Solid 8 mm carbon rods brace the arms of a hexacopter in pairs, and each rod needs a fitting at both ends. The fitting turns on an M3 bolt in a fork whose lugs are 6.5 mm apart and reach 6 mm round the bolt; the fork's back wall is 8.4 mm from the bolt's axis. The rod points at that axis, square to it, and ends 11.6 mm away. Push and pull reach 173 N, with constant vibration from the rotors. The bolts at the two ends of a rod must stay parallel and at their set distance, also while any adhesive cures. Twelve are made a year.

Most of this fitting is round, so I turn it from 12 mm 6061 bar and then mill the tongue and drill the cross holes. The 6 mm tongue leaves 0.25 mm on each side in the fork. Its ball nose, of 6 mm radius, clears the fork's back wall by 2.4 mm at any angle, and the full diameter starts 9 mm from the bolt, clear of the lugs. At 173 N the bolt bears on the tongue with 173 / (3 x 6) = 10 MPa.

The rod is bonded into an 8.2 mm socket, 17 mm deep, with 16.4 mm of rod inside. That gives about 410 mm² of adhesive at 0.4 MPa.

An M3 cross screw, 20 mm from the bolt, fixes the rod's length and turn while the adhesive sets and stays as a second hold against vibration. Two flats, 10.5 mm apart, seat its head and nut. Chamfers of 0.5 mm lead the rod in.

The part in FreeCAD (millimetres):

```python
"""Rod end. The bolt's axis is x through the origin; the socket opens toward +z."""

import math
import FreeCAD as App
import Part
from FreeCAD import Vector

LEAD_IN = 0.5
POINT = math.tan(math.radians(20))  # height of a drill's point, per mm of radius
END_D, END_L, END_BORE, END_DEPTH, TONGUE_T, TONGUE_L, PIN_HOLE = 12, 28, 8.2, 17, 6, 9, 3.2
CROSS_AT, CROSS_AF, CROSS_FLAT_L = 20, 10.5, 8  # a cross screw sets each rod end's place and turn on the rod
SIDES = (-1, 1)

r, bore, floor = END_D / 2, END_BORE / 2, END_L - END_DEPTH
points = [(r, 0), (r, END_L - LEAD_IN), (r - LEAD_IN, END_L), (bore + LEAD_IN, END_L), (bore, END_L - LEAD_IN), (bore, floor), (0, floor - bore * POINT), (0, -r)]
outline = Part.makePolygon([Vector(x, 0, z) for x, z in points])
arc = Part.Arc(Vector(0, 0, -r), Vector(r * math.sqrt(0.5), 0, -r * math.sqrt(0.5)), Vector(r, 0, 0)).toShape()
profile = Part.Face(Part.Wire(outline.Edges + [arc]))
end = profile.revolve(Vector(0, 0, 0), Vector(0, 0, 1), 360)

for s in SIDES:
    x = s * (TONGUE_T / 2 + r)
    end = end.cut(Part.makeBox(END_D, 2 * END_D, 2 * END_D, Vector(x - END_D / 2, -END_D, TONGUE_L - 2 * END_D)))
end = end.cut(Part.makeCylinder(PIN_HOLE / 2, END_D, Vector(-END_D / 2, 0, 0), Vector(1, 0, 0)))
for s in SIDES:  # seats for the cross screw and its nut
    y = s * (CROSS_AF / 2 + r)
    end = end.cut(Part.makeBox(END_D, END_D, CROSS_FLAT_L, Vector(-END_D / 2, y - END_D / 2, CROSS_AT - CROSS_FLAT_L / 2)))
end = end.cut(Part.makeCylinder(PIN_HOLE / 2, END_D, Vector(0, -END_D / 2, CROSS_AT), Vector(0, 1, 0)))

result = end
Part.show(result)
```
